The camera's small mirror hangs from the middle of its glass window. Design what holds it there; it must also keep direct daylight off the sensor.

Datum: the window's inner face, distances toward the sensor.
- Window: fused silica, 6 mm thick, with a 6 mm hole. No adhesive on the glass. Outside lie a silicone ring 6 x 8 x 1 mm, to be squeezed by a fifth, a washer 0.8 mm thick and an M2.5 x 6 screw. The ring then clamps with about 30 N.
- Mirror: aluminium 6061, 22 mm across, 3 mm thick, 3 g, flat back at 1.5 mm, bonded.
- Main mirror: 126.5 mm away. Light 42 mm wide there converges toward a point 194 mm from it.
- Sensor: corners 8 mm off axis, 182.7 mm away, looking through a tube of 17 mm bore that ends at 70.5 mm.

Launch 20 g, vacuum, 0 to 40 °C. Four a year.

The glass may be neither bonded nor squeezed hard, so the cup has a stem through the window. The stem is 5.94 mm thick, with play in the 6 mm hole, because aluminium grows more than silica. It is 6.8 mm long: the washer seats on its end and leaves the silicone ring 0.8 mm. Cup and mirror weigh about 15 g, so 20 g pulls with 3 N against 30 N.

The baffle is a tube 40 mm long, 27 mm outside and 25 mm inside. From a sensor corner past the tube's rim, the steepest line reaches a radius of 13.0 mm at the cup's edge, inside its 13.5 mm. The light from the main mirror is 23.3 mm wide there and passes; toward the picture's edge some is trimmed. The cup hides 27²/42² = 41% of the aperture, the price of full shading.

It is turned from 6061, like its mirror, with baffle and mirror seat in one chucking, and painted matt black. Stem, thread, mirror seat and the face on the glass stay bare: a coat of only 0.03 mm would use up the stem's play in the hole.

The part in CadQuery (millimetres):

```python
"""Secondary cup."""

import cadquery as cq

PITCH = {2: 0.4, 2.5: 0.45, 3: 0.5, 4: 0.7, 5: 0.8}
WINDOW_T = 6
VNIR_SECONDARY = (22, 0, 3, -242)
CUP_FLOOR, CUP_LONG, WINDOW_CORE, CUP_PLAY, CUP_THREAD = 1.5, 40, 6, 0.06, 5.9
CUP_BORE, CUP_OD = 25, 27
CUP_RING = (6, 8, 1)
CUP_STEM, CUP_STEM_R = WINDOW_T + 0.8 * CUP_RING[2], (WINDOW_CORE - CUP_PLAY) / 2
CUP = [(0, -CUP_STEM), (CUP_STEM_R - 0.3, -CUP_STEM), (CUP_STEM_R, 0.3 - CUP_STEM), (CUP_STEM_R, 0), (CUP_OD / 2, 0), (CUP_OD / 2, CUP_LONG), (CUP_BORE / 2, CUP_LONG), (CUP_BORE / 2, CUP_FLOOR + 1.5),
       (VNIR_SECONDARY[0] / 2 + 0.02, CUP_FLOOR + 1.5), (VNIR_SECONDARY[0] / 2 + 0.02, CUP_FLOOR), (0, CUP_FLOOR)]


def tap(m, deep):
    """A tapped hole that goes up from the origin: the thread, then its core drilled deeper."""
    thread = cq.Workplane("XY").circle(m / 2).extrude(deep)
    core = cq.Workplane("XY").circle((m - PITCH[m]) / 2).extrude(deep + 3 * PITCH[m])
    return thread.union(core)


cup = (
    cq.Workplane("XZ")
    .polyline(CUP)
    .close()
    .revolve(360, (0, 0, 0), (0, 1, 0))
    .cut(tap(2.5, CUP_THREAD).translate((0, 0, -CUP_STEM)))
)

result = cup
```
